When power fails, a pin rises beside the motor of a robot's wrist joint and catches this star, which slips between friction linings on the rotor's hub; 18,000 a year are needed. From the rotor's axis, the hub is 19.92 mm across, the linings cover 21 to 28 mm on both faces, the pin's round head (10 mm) stands on a radius of 29 mm and rises to 1.5 mm above the star's lower face, and fixed tabs begin at a radius of 28 mm. The gear ratio is 101:1 and the joint may sink 1.4° at most before it is caught, while a stop from full speed puts an estimated 180 N on the star where it meets the pin.

A sink of 1.4° at the joint is 141° at the motor, so two arms are too few. Three meet the pin within 120°, or 1.2°, and leave wide gaps for it to rise into.

The star is stamped from 1 mm spring steel and hardened, and its 20 mm bore is ground to run on the hub. At 1 mm it stays 0.5 mm below the raised pin's top. The ring round the bore is 28 mm across and gives the linings their full face.

Each arm tapers from 5 mm at the ring to 3 mm, so that it bends along its length, and ends at a radius of 27 mm, 1 mm inside the tabs. Its nose has flat flanks at 30° to the arm, which meet the round pin at a radius of about 26 mm on a flat and not on a corner.

Of 180 N, 156 act across the arm: 156 × 12 / (5² / 6) = 450 MPa at the root. That is well within hardened spring steel, and 5 mm root radii ease it.

The part in FreeCAD (millimetres):

```python
"""Small brake star."""

import math
import FreeCAD as App
import Part
from FreeCAD import Vector


def tan(degrees):
    return math.tan(math.radians(degrees))


STAR_THICK, STAR_ARMS, STAR_TIP, STAR_NOSE, STAR_POINT = 1, 3, 3, 30, 0.5  # an arm ends so wide in a nose, whose flat flanks meet the pin; their angle; radius of its point
BRAKE_AT = 90

star_seat, star_root, star_tip = 10, 14, 27
star_arm, star_round = 5, 5  # stopped from full speed, with the clutch slipping, an arm takes 180 N at 450 MPa

apex = star_tip + STAR_POINT / math.sin(math.radians(STAR_NOSE)) - STAR_POINT
nose = apex - STAR_TIP / 2 / tan(STAR_NOSE)
foot = STAR_TIP + (star_arm - STAR_TIP) * nose / (nose - star_root)


def upright_edges(shape, low, high):
    """Edges along z whose distance from the axis lies between low and high."""
    return [
        e for e in shape.Edges
        if e.BoundBox.ZLength > STAR_THICK / 2
        and low < math.hypot(e.CenterOfMass.x, e.CenterOfMass.y) < high
    ]


# One arm along x
outline = Part.makePolygon([
    Vector(0, -foot / 2, 0),
    Vector(nose, -STAR_TIP / 2, 0),
    Vector(apex, 0, 0),
    Vector(nose, STAR_TIP / 2, 0),
    Vector(0, foot / 2, 0),
    Vector(0, -foot / 2, 0),
])
arm = Part.Face(outline).extrude(Vector(0, 0, STAR_THICK))
arm = arm.makeFillet(STAR_POINT, upright_edges(arm, apex - 0.1, apex + 0.1))
arm = arm.makeFillet(1, upright_edges(arm, nose - 0.1, nose + 0.1))

# Arms on the root circle, with rounded corners between them
arms = [arm.rotated(Vector(0, 0, 0), Vector(0, 0, 1), i * 360 / STAR_ARMS) for i in range(STAR_ARMS)]
star = Part.makeCylinder(star_root, STAR_THICK).multiFuse(arms).removeSplitter()
star = star.makeFillet(star_round, upright_edges(star, star_root - 1, star_root + 1))
star = star.cut(Part.makeCylinder(star_seat, STAR_THICK))

result = star.rotated(Vector(0, 0, 0), Vector(0, 0, 1), BRAKE_AT + 180 / STAR_ARMS)
Part.show(result)
```
